- Closes a greased gear case in an AGV wheel drive, carries the motor, and holds one end of two gear shafts.
- Datum: axle at the cover's outer face; x toward the motor, y up.
- Case recess: 152 x 91 mm, 12 mm deep, corners 6 mm, centred at (41, -1.5). Behind it lie round gear rooms of 59 mm at (0, 0), 57 at (39.3, 2.3) and 40 at (80, -10); the rest is mostly solid iron.
- Bearings 10 x 22 x 6 at (0, 0) and (39.3, 2.3), flush with the inner face, under 1 kN each. Shims of 0.2 to 0.8 mm behind them set end play.
- Motor at (80, -10): pilot 70 x 3 mm, four M6 screws on a 90 mm circle at 45°. Its 36 mm pinion comes out with it.
- 600 a year; IP54.

Bearing seats and motor pilot must agree in position, so the cover is milled from C45 plate, 12 mm thick to lie flush in its recess. The outline, both bearing seats and the dowel holes are cut from the inside in one set-up. The motor's pilot recess faces the other way, so it is bored in a second set-up, located from the dowel holes.

The outline has 0.2 mm play all round. Two 6 mm dowels, not the edges, therefore fix the shaft centres. The seats are 6.5 mm deep, for a bearing and a 0.5 mm shim, and leave 5.5 mm of steel behind, or 2 mm where the motor's pilot overlaps the seat at (39.3, 2.3).

The motor's pilot sits in a recess 3.5 mm deep, and a 38 mm hole behind it lets the pinion through, so a motor comes off with the cover in place. Its two screws nearer the axle thread into the cover; the two farther ones pass through into the case.

Five M5 screws stand where the case is solid. Their heads sink 5.5 mm, below the outer face, and the joint is set in liquid gasket.

The part in build123d (millimetres):

```python
"""Gear cover."""

from math import acos, atan2, cos, degrees, hypot, radians, sin
from build123d import *

def polar(radius, angle):
    return radius * cos(radians(angle)), radius * sin(radians(angle))


def circle_of(diameter, count, start=0):
    return [polar(diameter / 2, start + 360 * k / count) for k in range(count)]


EDGE = 0.5  # lead-in chamfer
CLEARANCE = {3: 3.4, 4: 4.5, 5: 5.5, 6: 6.6, 8: 9}
COUNTERBORE = {3: 6.5, 5: 9.5, 6: 11, 8: 14}
N7 = 0.02  # added to the dowel holes, so that the cover slides onto its dowels
H7 = 0.01
DOWEL_D = 6
WHEEL_D = 200
AXLE_Z = WHEEL_D / 2
LOWER_T = 15
LOWER_TOP = 162
CASE_NOSE, CASE_HEEL, CASE_FOOT, CASE_TOP = 120, -38, -50, LOWER_TOP - LOWER_T - AXLE_Z
MOTOR_AT = (80, -10)
MOTOR_PILOT = 70
MOTOR_PILOT_H = 3
MOTOR_HOLES = circle_of(90, 4, 45)
MOTOR_SCREWS = [(MOTOR_AT[0] + x, MOTOR_AT[1] + y) for x, y in MOTOR_HOLES]
LONG_SCREWS = [p for p in MOTOR_SCREWS if p[0] > MOTOR_AT[0]]  # these pass through the cover into the case
SHORT_SCREWS = [p for p in MOTOR_SCREWS if p[0] < MOTOR_AT[0]]
FIRST_M, MOTOR_TEETH, IDLER_TEETH = 1, 34, 51
SECOND_M, IDLER_PINION_TEETH, OUTPUT_TEETH = 1.25, 21, 42
FIRST_CENTRES = FIRST_M * (MOTOR_TEETH + IDLER_TEETH) / 2
SECOND_CENTRES = SECOND_M * (IDLER_PINION_TEETH + OUTPUT_TEETH) / 2
MOTOR_REACH = hypot(*MOTOR_AT)
IDLER_ANGLE = degrees(atan2(MOTOR_AT[1], MOTOR_AT[0])
                      + acos((SECOND_CENTRES**2 + MOTOR_REACH**2 - FIRST_CENTRES**2) / (2 * SECOND_CENTRES * MOTOR_REACH)))
IDLER_AT = polar(SECOND_CENTRES, IDLER_ANGLE)
COVER_T = 12
COVER_RIM = 3
COVER_R = 6
COVER_PLAY = 0.2
COVER_AT = ((CASE_NOSE + CASE_HEEL) / 2, (CASE_TOP + CASE_FOOT) / 2)
COVER_L, COVER_W = CASE_NOSE - CASE_HEEL - 2 * COVER_RIM, CASE_TOP - CASE_FOOT - 2 * COVER_RIM
COVER_SCREWS = [(-28, 37), (-28, -40), (35, 37), (35, -40), (104, 36)]
COVER_DOWELS = [(-29, -22), (86, 37)]
COVER_SINK = 5.5
PINION_HOLE = 38
SMALL_BEARING = (10, 22, 6)
SHIM = (16.1, 21.9, 0.5)  # DIN 988, behind the outer rings in the cover, picked from 0.2 to 0.8 thick to set each shaft's end play
COVER_SEAT = COVER_T - SMALL_BEARING[2]
SHIM_SEAT = COVER_SEAT - SHIM[2]


def rounded_outline(corners):
    """A face through (x, y, corner radius)."""
    with BuildSketch() as outline:
        Polygon(*[c[:2] for c in corners], align=None)
        for x, y, radius in corners:
            if radius:
                fillet(outline.vertices().sort_by_distance((x, y, 0))[0], radius)
    return outline.sketch


def bore(d, z0, z1, spots=((0, 0),), mode=Mode.SUBTRACT):
    """Plain cylinders from z0 to z1, cut from the part in hand or added to it."""
    with Locations(*[(x, y, (z0 + z1) / 2) for x, y in spots]):
        Cylinder(d / 2, abs(z1 - z0), mode=mode)


def lead_in(d, z, way, spots=((0, 0),)):
    """Chamfers the mouths of bores in a face at height z that looks up (way 1) or down (-1)."""
    with Locations(*[(x, y, z - way * EDGE / 2) for x, y in spots]):
        Cone(*(d / 2, d / 2 + EDGE)[::way], EDGE, mode=Mode.SUBTRACT)


def counterbored(size, top, bottom, sink, spots):
    """Holes for cap screws, with the heads sunk into the face at top."""
    bore(CLEARANCE[size], top, bottom, spots)
    bore(COUNTERBORE[size], top, top + (sink if bottom > top else -sink), spots)


def cover_outline(play):
    x, y = COVER_L / 2 - play, COVER_W / 2 - play
    return [(COVER_AT[0] + i * x, COVER_AT[1] + j * y, COVER_R - play) for i, j in ((1, -1), (1, 1), (-1, 1), (-1, -1))]


seats = [(0, 0), IDLER_AT]
with BuildPart() as cover:
    extrude(rounded_outline(cover_outline(COVER_PLAY)), COVER_T)
    bore(MOTOR_PILOT, 0, MOTOR_PILOT_H + 0.5, [MOTOR_AT])
    lead_in(MOTOR_PILOT, 0, -1, [MOTOR_AT])
    bore(PINION_HOLE, 0, COVER_T, [MOTOR_AT])
    bore(SMALL_BEARING[1] + H7, SHIM_SEAT, COVER_T, seats)
    lead_in(SMALL_BEARING[1], COVER_T, 1, seats)
    counterbored(5, 0, COVER_T, COVER_SINK, COVER_SCREWS)
    bore(6, 0, COVER_T, SHORT_SCREWS)
    bore(CLEARANCE[6], 0, COVER_T, LONG_SCREWS)
    bore(DOWEL_D + N7, 0, COVER_T, COVER_DOWELS)

result = cover.part
```
